- Guides dry sand from a hose onto the rail in front of a tram's leading wheels, one on each side.
- Datum: rail head height, the car's centre line and the leading axle.
- It hangs from the flat underside of a steel frame, 205 above the rail. The bar there is 60 wide, centred 720 from the centre line, and runs forward from 550 ahead of the axle; a 60 wide cross bar lies just behind it.
- The hose, 24 outside, arrives level from the front, about 680 ahead of the axle.
- The rail head is 60 wide, centred 792 out. Sand should land on it about 400 ahead of the axle; the wheel reaches 330 ahead.
- The frame sinks by up to 45 on its springs, and by another 20 to 30 as the tyres wear. The outlet must not touch the rail.
- Road salt, stones and spray.
- 120 a year, left and right together.

The sand has to turn from level to steeply down, and also move outward from 720 to the rail. I put the whole turn into one flat bend of 65 degrees and roll the finished pipe 26 degrees about its level leg when it is welded on. Rolled the other way, the same piece serves the other side.

It is S235 tube, 30 x 3. The 24 bore takes the hose, and the wall stands stones and rust and welds easily to the frame. The centre-line radius is 75, two and a half diameters, so sand slides round it. The level leg gives about 130 of straight tube to weld along the bar. The outlet's lowest edge is 88 above the rail. The springs take 45 of that and worn tyres up to 30, which leaves 13 at the worst. An outlet leg 40 longer would let the sand go nearer the rail with the same aim, but its edge would be only 55 up: that leaves 10 when the frame is fully down on new tyres, and strikes the rail by up to 20 on worn ones.

The part in CadQuery (millimetres):

```python
"""Sand pipe, drawn before its roll. The origin is on the level leg's axis, 720 from the car's centre line, 530 ahead of the leading axle and 190 above the rail; y points back toward the wheel, z up."""

import cadquery as cq


def bent_tube(d, wall, corners, r):
    """A tube, or with no wall a rod, through corners in space, bent to the centre-line radius r."""
    points = [cq.Vector(*c) for c in corners]
    path = cq.Wire.makePolygon(points).fillet(r)
    section = cq.Workplane(cq.Plane(origin=points[0], normal=points[1] - points[0])).circle(d / 2)
    if wall:
        section = section.circle(d / 2 - wall)
    return section.sweep(path)


SAND_PIPE = dict(d=30, wall=3, corners=[(0, -150, 0), (0, 30, 0), (0, 78, -104)], r=75)     # clears the rail by 13 with the springs down and the tyres worn

result = bent_tube(**SAND_PIPE)
```
